This housing tilts at the end of a robot's wrist. Datum is the wrist centre: y is the tilt axis, x points to the tool.

It turns on a 115 mm outside bearing, y = 59 to 72, with a 115 mm seal at y = 50 to 59. Two gears, 116 and 72 mm across, lie at y = 76 to 87 on the tilt axis and on a parallel shaft at x = 90. That shaft has bearings of 42 mm (y = 60 to 72) and 39 mm (y = 24.5 to 33.5), and at its inner end a bevel gear 38 mm across, which meets an equal one that turns round the x axis. A flat cover at y = 94 closes the gears and brings in 610 N m. The tool's reducer, 130 mm across, has a 100 mm spigot, its face at x = 117, and eight M5 on 118 mm.

The fixed wrist fills these radii round y: 98 below y = -54, 85 to -30, 64 to -6, 52 to 47. Its neck, 84 mm high, runs back from the tilt axis, and the housing tilts 125° each way from straight ahead. Payload 50 kg, 388 mm out. Grease inside, coolant outside. 1,500 a year.

Every kilogram here loads the whole arm, so I use aluminium, A356 in T6, sand cast round a core that forms the gear rooms. The foundry supplies the temper.

The shape follows what it holds. A flat case with a 12 mm rim wraps the two gears, 1 mm clear of the larger one. Its 17 mm floor holds the tilt bearing. Behind it a short hub takes the seal, and stops at y = 48, 1 mm off the fixed wrist. A round boss carries the second shaft, and a round box leads forward to the reducer's square seat. The seat starts at x = 99.5, so that it swings past the wrist's ring.

Its seats are milled from three sides. The gear case, tilt bearing and both bores of the second shaft are cut from one side, which keeps the gears' centre distance true. Seven M6 threads and two dowel holes in the rim take the cover. Screw heads beside the tilt bearing and the 42 mm one hold their outer rings, so no extra lids are needed.

The model, in CadQuery:

```python
"""Tilt housing."""

from math import acos, cos, degrees, radians, sin, tan
import cadquery as cq

PITCH = {5: 0.8, 6: 1}
TAP_DRILL = {5: 4.2, 6: 5}


def polar(radius, angle, centre=(0, 0)):
    return centre[0] + radius * cos(radians(angle)), centre[1] + radius * sin(radians(angle))


def ring(pcd, count):
    return [polar(pcd / 2, (k + 0.5) * 360 / count) for k in range(count)]


DRAFT, LEAD_IN = 1.2, 0.5
ZERO_DOT = (3, 1.5)  # finds the right motor turn, within which the absolute encoder gives the zero
J6_OUTSIDE, J6_PILOT, J6_SPIGOT, J6_GRIP = 130, 100, 4, 20
J6_FACE = 117
BEARINGS = {"6004": (20, 42, 12), "6818": (90, 115, 13), "69/22": (22, 39, 9)}
SEALS = {"J5": (100, 115, 9)}

BARREL_END = 47
TRUNNION_END = 72
TILT_BEARING = TRUNNION_END - BEARINGS["6818"][2]
LAY = (90, 0)
HUB_END = BARREL_END + 1
CASE_BACK = 55
CASE_FLOOR = TRUNNION_END
CASE_FACE = 94
SIDE_COVER = 15
SIDE_CASE, CASE_RIM = (71, 53), 12  # round its spur pair
LAY_BOSS = [(0, -2), (29, -1), (29, 60), (0, 60)]
MITRE_BOX = [(0, LAY[0] - 13), (28.5, LAY[0] - 12), (28.5, 105), (0, 105)]
TILT_HUB = [(0, HUB_END - 4), (55, HUB_END - 2.5), (69, CASE_BACK + 3), (0, CASE_BACK + 3)]
SEAL_FLOOR = TILT_BEARING - SEALS["J5"][2]
SIDE_COVER_SPOTS = [polar(65, a) for a in (78, 145, 215, 282)] + [polar(47, a, LAY) for a in (-78, 0, 78)]
SIDE_PINS = [polar(65, a) for a in (110, 250)]  # they place the cover; its seven screws hold 700 N m at a friction of 0.1
LAY_TAIL = CASE_FLOOR - BEARINGS["6004"][2]
RETAINER_SPOTS = [polar(25.5, a, LAY) for a in (120, 240)] + [polar(62, a) for a in (-35, 35)]

# Planes for half sections: x is the radius, y runs along the axis
TILT_AXIS = cq.Plane((0, 0, 0), (1, 0, 0), (0, 0, 1))
LAY_AXIS = cq.Plane((LAY[0], 0, 0), (1, 0, 0), (0, 0, 1))
J6_AXIS = cq.Plane((0, 0, 0), (0, 1, 0), (0, 0, -1))
DRILL_AXIS = cq.Plane((0, 0, 0), (1, 0, 0), (0, -1, 0))


def turned(section, plane, radius=0):
    """A body of revolution from its half section (radius, place along the axis), its second corner rounded."""
    profile = cq.Sketch().polygon([*section, section[0]])
    if radius:
        profile = profile.vertices(cq.NearestToPointSelector(section[1])).fillet(radius).reset()
    return cq.Workplane(plane).placeSketch(profile).revolve(360, (0, 0, 0), (0, 1, 0))


def side_case(inset, start, end):
    """The outline round the spur pair, extruded along y."""
    big, small = (r - inset for r in SIDE_CASE)
    angle = degrees(acos((big - small) / LAY[0]))
    return (
        cq.Workplane("XZ", origin=(0, start, 0))
        .moveTo(*polar(big, angle))
        .threePointArc((-big, 0), polar(big, -angle))
        .lineTo(*polar(small, -angle, LAY))
        .threePointArc((LAY[0] + small, 0), polar(small, angle, LAY))
        .close()
        .extrude(start - end)
    )


def draft_faces(plane, low, high):
    """The room between two limits at the parting z = 0, with draft to both sides."""
    reach = 80
    slope = reach * tan(radians(DRAFT))
    return (
        cq.Workplane(plane)
        .polyline([
            (low, 0), (low + slope, -reach), (high - slope, -reach),
            (high, 0), (high - slope, reach), (low + slope, reach),
        ])
        .close()
        .extrude(200, both=True)
    )


def seat(plane, mouth, floor, d):
    """A bore with a lead-in at its mouth."""
    r, top = d / 2, mouth + 0.2
    return turned([(0, floor), (r, floor), (r, mouth - LEAD_IN), (r + LEAD_IN + 0.2, top), (0, top)], plane)


def drill(d, depth):
    r = d / 2
    return turned([(0, -1.5), (r, -1.5), (r, depth), (0, depth + 0.6 * r)], DRILL_AXIS).val()


def tap(d, depth):
    r, core, drilled = d / 2, TAP_DRILL[d] / 2, depth + 3 * PITCH[d]
    return turned(
        [(0, -1.5), (r, -1.5), (r, depth), (core, depth), (core, drilled), (0, drilled + 0.6 * core)], DRILL_AXIS
    ).val()


def holes(plane, spots, tool):
    """The tool at each spot; the plane's normal points into the material."""
    return cq.Workplane(plane).pushPoints(spots).eachpoint(lambda loc: tool.moved(loc), True)


# Body
j6_seat = (
    cq.Workplane("YZ", origin=(99, 0, 0))
    .rect(132, 132)
    .extrude(J6_FACE + 5 - 99)
    .edges("|X")
    .fillet(40)
    .intersect(draft_faces("XZ", 99.5, J6_FACE + 4))
    .intersect(draft_faces("YZ", -65.9, 100))
)
casting = (
    side_case(0, CASE_BACK - 2, CASE_FACE)
    .intersect(draft_faces("YZ", CASE_BACK, CASE_FACE + 4))
    .union(turned(TILT_HUB, TILT_AXIS))
    .union(turned(LAY_BOSS, LAY_AXIS, 9))
    .union(turned(MITRE_BOX, J6_AXIS, 9))
    .union(j6_seat)
)

# Cores
casting = casting.cut(
    cq.Workplane("XZ", origin=(LAY[0], 6, 0)).circle(34 / 2).extrude(6 - CASE_FACE)
).cut(
    turned([(0, LAY[0] - 6), (23, LAY[0] - 6), (23, J6_FACE + 1), (0, J6_FACE + 1)], J6_AXIS, 6)
)

# Pockets and seats
casting = (
    casting
    .cut(side_case(CASE_RIM, CASE_FLOOR, CASE_FACE + 1))
    .cut(seat(LAY_AXIS, CASE_FLOOR, LAY_TAIL, BEARINGS["6004"][1]))
    .cut(seat(LAY_AXIS, LAY_TAIL, 12, BEARINGS["69/22"][1]))
    .cut(seat(TILT_AXIS, CASE_FLOOR, SEAL_FLOOR, SEALS["J5"][1]))
    .cut(cq.Workplane("XZ", origin=(0, HUB_END - 1, 0)).circle(SEALS["J5"][0] / 2 + 1).extrude(HUB_END - 1 - SEAL_FLOOR - 0.2))
    .cut(cq.Workplane("XZ", origin=(0, HUB_END, 0)).circle(119 / 2).extrude(5))
    .cut(cq.Workplane("YZ", origin=(J6_FACE, 0, 0)).circle((J6_OUTSIDE + 3) / 2).extrude(144.2 - J6_FACE))
    .cut(seat(J6_AXIS, J6_FACE, J6_FACE - J6_SPIGOT - 0.5, J6_PILOT))
)

# Drilled and tapped holes
cover_face = cq.Plane((0, CASE_FACE, 0), (1, 0, 0), (0, -1, 0))
case_floor = cq.Plane((0, CASE_FLOOR, 0), (1, 0, 0), (0, -1, 0))
j6_face = cq.Plane((J6_FACE, 0, 0), (0, 1, 0), (-1, 0, 0))
zero_mark = cq.Plane((0, CASE_BACK + 5, -SIDE_CASE[0]), (1, 0, 0), (0, 0, 1))
casting = (
    casting
    .cut(holes(cover_face, SIDE_COVER_SPOTS, tap(6, 30 + 2 * PITCH[6] - SIDE_COVER)))
    .cut(holes(cover_face, SIDE_PINS, drill(6, 12 + 1)))
    .cut(holes(case_floor, RETAINER_SPOTS, tap(5, 10)))
    .cut(holes(j6_face, ring(118, 8), tap(5, 30 + 2 * PITCH[5] - J6_GRIP)))
    .cut(holes(zero_mark, [(0, 0)], drill(*ZERO_DOT)))
)

result = casting
```
